A ball valve at the outlet of a 30 MPa air pump lies at the bottom of a port, and this part closes the port over it and holds the valve's pieces in line. The port is tapped M10 x 1 for 12.5 mm and drilled 9 mm wide to 14, where the seat's face lies; a copper washer 10 x 14 x 1 seals on the port's face, and the air leaves by a 2.5 mm side hole centred 12.5 mm below that face. Above the seat come a 4 mm ball, a 3.8 mm spring and a stop with a foot 4.8 mm wide and 2 long, whose base must stand 9 mm from the seat; the ball opens five times a second, and the valve is loaded by hand before the part goes in.

Holding the stop 9 mm from the seat and closing the port are one job, so a single turned plug does both. It is stainless steel 303, made from 12 mm hexagon bar, with a head only 4 mm high.

A blind 5 mm pocket, 8.5 mm deep, guides ball, spring and stop. Its mouth opens to 5.6 mm, so the stop's foot finds its way in. The pocket faces up while it is loaded, and everything stays in sight. The port is then turned to face down and the plug screwed in from below, as the loose pieces would drop out of a plug turned over.

The side hole lies where the plug's end is, and a full-width thread would cover it. The thread therefore stops 11 mm below the port's face, and a 7 mm nose goes on to 13.5. Air passes the 0.5 mm gap over the seat and flows round the nose.

Gas pushes the plug outwards with 30 MPa x 82 mm² = 2.5 kN, which the thread bears. Even if all of it crossed the thread relief, 8.6 mm across and solid, that would be only 42 MPa. A 0.5 mm collar centres the washer.

The model, in CadQuery:

```python
"""Valve plug. z = 0 is the face under the hexagon, 1 mm outside the port's face, as the washer lies between; the nose points to -z."""

import math

import cadquery as cq

PORT = 10
PORT_DEPTH = 14
HEX, WASHER_T, STUB, NOSE, RELIEF_D, RELIEF_L, CENTRING = 12, 1, 12, 14.5, 8.6, 2, 0.5
PLUG_H = 4
POCKET_D = 5
VALVE_L = 9
POCKET_MOUTH = POCKET_D + 0.6
NOSE_RECESS = VALVE_L - (PORT_DEPTH + WASHER_T - NOSE)


def turned(profile):
    """A solid of revolution about z, from (diameter, z) corners."""
    return (
        cq.Workplane("XZ")
        .polyline([(d / 2, z) for d, z in profile])
        .close()
        .revolve(360, (0, 0, 0), (0, 1, 0))
    )


THREAD_RELIEF = [(PORT, -RELIEF_L), (RELIEF_D, -RELIEF_L), (RELIEF_D, -CENTRING), (PORT, -CENTRING)]
SHORT_STUB = [(RELIEF_D, -STUB), (PORT, 0.7 - STUB), *THREAD_RELIEF, (PORT, 0)]
PLUG_STUB = [(POCKET_D + 2, -NOSE), (POCKET_D + 2, -STUB)] + SHORT_STUB  # the air leaves round its slim nose


def hex_head(height):
    return [(14, 0), (14, height - 0.7), (11.6, height)]


def valve_nose(bore, recess):
    """The pocket: it guides the ball, and its floor seats the stop."""
    return [(bore, recess - NOSE), (POCKET_D, recess - NOSE), (POCKET_D, (POCKET_MOUTH - POCKET_D) / 2 - NOSE), (POCKET_MOUTH, -NOSE)]


blank = turned(PLUG_STUB + hex_head(PLUG_H) + [(0, PLUG_H)] + valve_nose(0, NOSE_RECESS))
across = HEX

hexagon = cq.Workplane("XY").polygon(6, across / math.cos(math.pi / 6)).extrude(50, both=True)

result = blank.intersect(hexagon)
```
